Design the plate that closes the front of a 3D printer's base and carries the front ends of the bed's two guide rods and its lead screw. Take the screw's axis as datum. The rods, 12 mm in diameter, lie 60 mm to each side at the same height. Two 60 x 60 mm rails, with M10 threads in their cores, have their centres 140 mm to each side and 47 mm higher. The rods end 2 mm beyond the rails' ends. The screw ends 5 mm beyond them, in a 32 x 10 mm ball bearing whose rear face lies 5 mm behind the rails' ends. The screw pushes and pulls with up to 180 N, and the bed table may strike the plate's rear face with the same force. The bench is 88 mm below the axis. The plate is the printer's visible front, indoors; 50 are made a year.

Rods and screw must come out parallel, so one piece carries all their seats: a 340 x 100 x 15 mm plate of 6061-T6, with rod and bearing seats bored in one set-up. The rails lie in rebates 5 mm deep, open at the top and outer side, with 0.4 mm of play at the inner and lower walls. An M10 screw passes into each.

The rod seats are 7.5 mm deep, which leaves 0.5 mm behind each rod for errors of length. An M4 set screw from the lower edge holds it. The thrust reverses, so the bearing needs holding both ways: the seat's floor takes one direction, and M3 threads on a 38 mm circle take two 9 mm washers that lap 1.5 mm over the outer ring. The bore behind stays blind, so the front is closed.

Five pockets, 11 mm deep, lighten the plate and leave a 4 mm web.

CAD program (OpenSCAD, mm):

```openscad
// Front plate. Origin: middle of the lower edge, on the front face; y is up, z to the rear. The screw's axis is at x = 0, y = 23.

$fn = 96;
eps = 0.01;

SIDES = [-1, 1];
PITCH = 0.5;  // M3
CORE = 2.5;  // M3
CLEAR = 11;  // M10
LEAD_IN = 0.5;
PROFILE = 60;
HALF = PROFILE / 2;
BASE_W = 340;
BASE_H = 100;
PLATE_T = 15;
FOOT_H = 65;
REBATE = 5;
REBATE_PLAY = 0.4;
REBATE_R = 4;
RAIL_X = BASE_W / 2 - HALF;
BASE_TOP = FOOT_H + BASE_H;
RAIL_Z = BASE_TOP - HALF;
POCKET_DEPTH = 11;
POCKET_R = 7;
BASE_POCKETS = [  // x, y, width, height
    [0, 70, 60, 48],
    for (s = SIDES) [s * 76, 70, 52, 48],
    for (s = SIDES) [s * 119, 20, 90, 28]
];
ROD_D = 12;
FRONT_ROD_SEAT = 7.5;
FRONT_SET_SCREW = 4;
BEARING_D = 32;  // 6201
BEARING_W = 10;
BEARING_RELIEF = 22;
BEARING_SEAT = BEARING_D - 0.02;  // N7
RETAINER_PCD = 38;  // circle
RETAINER_ANGLE = 10;  // degrees from the horizontal
RETAINER_THREAD = 7;  // depth of thread
RETAINER_HOLES = [for (s = SIDES) s * RETAINER_PCD / 2 * [cos(RETAINER_ANGLE), sin(RETAINER_ANGLE)]];
BED_Z = 88;
BED_ROD_X = 60;

BASE_AXIS = [0, BED_Z - FOOT_H];
BASE_BOLTS = [for (s = SIDES) [s * RAIL_X, RAIL_Z - FOOT_H]];
BASE_SEATS = [for (s = SIDES) [s * BED_ROD_X, BASE_AXIS[1]]];
REBATE_SIZE = 2 * (PROFILE + REBATE_PLAY);
BASE_REBATES = [for (s = SIDES) [s * (RAIL_X + HALF), RAIL_Z - FOOT_H + HALF, REBATE_SIZE, REBATE_SIZE]];
RELIEF_DEPTH = BEARING_W + 2;
BASE_RETAINERS = [for (p = RETAINER_HOLES) BASE_AXIS + p];

// The cutters go down from z = 0.

module drilled(places, d, depth) {
    for (p = places)
        translate([p[0], p[1], -depth])
            cylinder(d = d, h = depth + eps);
}

// A 90 degree countersink.
module sunk(places, d, outer) {
    depth = (outer - d) / 2;
    for (p = places)
        translate([p[0], p[1], -depth])
            cylinder(r1 = d / 2, r2 = outer / 2 + eps, h = depth + eps);
}

// A fitting bore with its lead-in.
module seat(places, d, depth) {
    drilled(places, d, depth);
    sunk(places, d, d + 2 * LEAD_IN);
}

// A blind M3 thread in a hole drilled three pitches deeper.
module tapped(places, depth) {
    drilled(places, 3, depth);
    drilled(places, CORE, depth + 3 * PITCH);
}

module pockets(rectangles, radius, depth) {
    for (p = rectangles) {
        r = min(radius, p[3] / 2 - 0.5);
        translate([p[0], p[1], -depth])
            linear_extrude(depth + eps)
                offset(r = r)
                    square([p[2] - 2 * r, p[3] - 2 * r], center = true);
    }
}

module base_plate(seat_depth) {
    difference() {
        translate([-BASE_W / 2, 0, 0])
            cube([BASE_W, BASE_H, PLATE_T]);
        translate([0, 0, PLATE_T]) {
            pockets(BASE_REBATES, REBATE_R, REBATE);
            pockets(BASE_POCKETS, POCKET_R, POCKET_DEPTH);
            drilled(BASE_BOLTS, CLEAR, PLATE_T + eps);
            seat(BASE_SEATS, ROD_D, seat_depth);
        }
    }
}

difference() {
    base_plate(FRONT_ROD_SEAT);

    // set screws, from the lower edge into the rod seats
    translate([0, 0, PLATE_T - FRONT_SET_SCREW])
        rotate([90, 0, 0])
            drilled([for (p = BASE_SEATS) [p[0], 0]], 4, BASE_AXIS[1] - 3);

    translate([0, 0, PLATE_T]) {
        seat([BASE_AXIS], BEARING_SEAT, BEARING_W);
        drilled([BASE_AXIS], BEARING_RELIEF, RELIEF_DEPTH);
        tapped(BASE_RETAINERS, RETAINER_THREAD);
    }
}
```
